Anglers with cold, wet hands tighten and free a leg clamp by turning an M8 hexagon bolt, and need something to grip. The bolt is 25 mm long, with a head 13 mm across flats and 5.3 mm high. Its shank must stand out 19 mm beyond the face that turns against a 16 mm steel washer. The hand applies up to 4 N m, which pulls the bolt with about 2.5 kN. With the product packed, the next clamp leaves 70 mm of room outward from the washer. Mud and sunlight are constant, and 12,000 are used each year.

The grip is 46 mm across and 54 mm long, enough for a whole hand and inside the 70 mm. Eight shallow flutes, about 1 mm deep, stop wet fingers from slipping.

It is moulded in glass-filled nylon over the bolt's head. The hexagon carries the torque, and 3 mm of plastic behind the head keeps it in. Between head and washer lie 6 mm of plastic. The 2.5 kN presses on about 96 mm² there, or 26 MPa.

A solid knob would sink and cool slowly, so it is a shell with a wall of about 3.6 mm, open toward the clamp, round a central boss. A 16 mm bore from the outer end cores the boss out. Only the boss touches the washer; the shell's rim stays 1 mm back, so it does not rub.

CAD program (OpenSCAD, mm):

```openscad
// Knob. A fluted shell on a boss that bears on z = 0 and is moulded over the head of an M8 bolt.

$fn = 96;
eps = 0.01;

BORE_DRAFT = 0.6;
NUT_AF = 13;
KNOB_BOLT_L = 25;
BOLT_HEAD = 5.3;
KNOB_D = 46;
KNOB_L = 54;
KNOB_WALL = 3;
KNOB_FLOOR = 6;
KNOB_BORE = 16;
KNOB_FLUTES = 8;
KNOB_DRAFT = 1.5;

bore_floor = KNOB_FLOOR + BOLT_HEAD + KNOB_WALL;
bore_depth = KNOB_L - bore_floor;

// ISO 4017 M8: the head stands on z = 0.
module hex_bolt(length) {
    cylinder(h = BOLT_HEAD, d = NUT_AF / cos(30), $fn = 6);
    translate([0, 0, -length])
        cylinder(h = length + eps, d = 8);
}

// Drafted cone with a rounded top edge; r is the radius at z = 0,
// below carries the cone on under z = 0.
module rounded_cone(r, h, draft, fillet, below = 0) {
    steps = 24;
    arc_r = r - (h - fillet) * tan(draft) - fillet / cos(draft);
    rotate_extrude()
        polygon(concat(
            [[0, -below], [r + below * tan(draft), -below]],
            [for (i = [0 : steps])
                let (a = draft + (90 - draft) * i / steps)
                [arc_r + fillet * cos(a), h - fillet + fillet * sin(a)]],
            [[0, h]]
        ));
}

module flute() {
    translate([KNOB_D / 2 + 4.6, 0, 12])
        rotate([0, -KNOB_DRAFT, 0])
            cylinder(h = KNOB_L, r = 6);
}

module knob() {
    difference() {
        translate([0, 0, 1])
            rounded_cone(KNOB_D / 2, KNOB_L - 1, KNOB_DRAFT, 10);
        for (i = [0 : KNOB_FLUTES - 1])
            rotate([0, 0, i * 360 / KNOB_FLUTES])
                flute();
    }
}

module room() {
    translate([0, 0, 1])
        rounded_cone(KNOB_D / 2 - KNOB_WALL - 0.6, KNOB_L - 1 - KNOB_WALL,
                     KNOB_DRAFT, 6, below = eps);
}

module boss() {
    r = KNOB_BORE / 2 + 2.2;
    cylinder(h = KNOB_L - 1, r1 = r, r2 = r + (KNOB_L - 1) * tan(BORE_DRAFT));
}

module bore() {
    translate([0, 0, bore_floor])
        cylinder(h = bore_depth + eps,
                 r1 = KNOB_BORE / 2 - bore_depth * tan(0.5),
                 r2 = KNOB_BORE / 2 + eps * tan(0.5));
}

difference() {
    union() {
        difference() {
            knob();
            room();
        }
        boss();
    }
    bore();
    translate([0, 0, KNOB_FLOOR])
        hex_bolt(KNOB_BOLT_L);
}
```
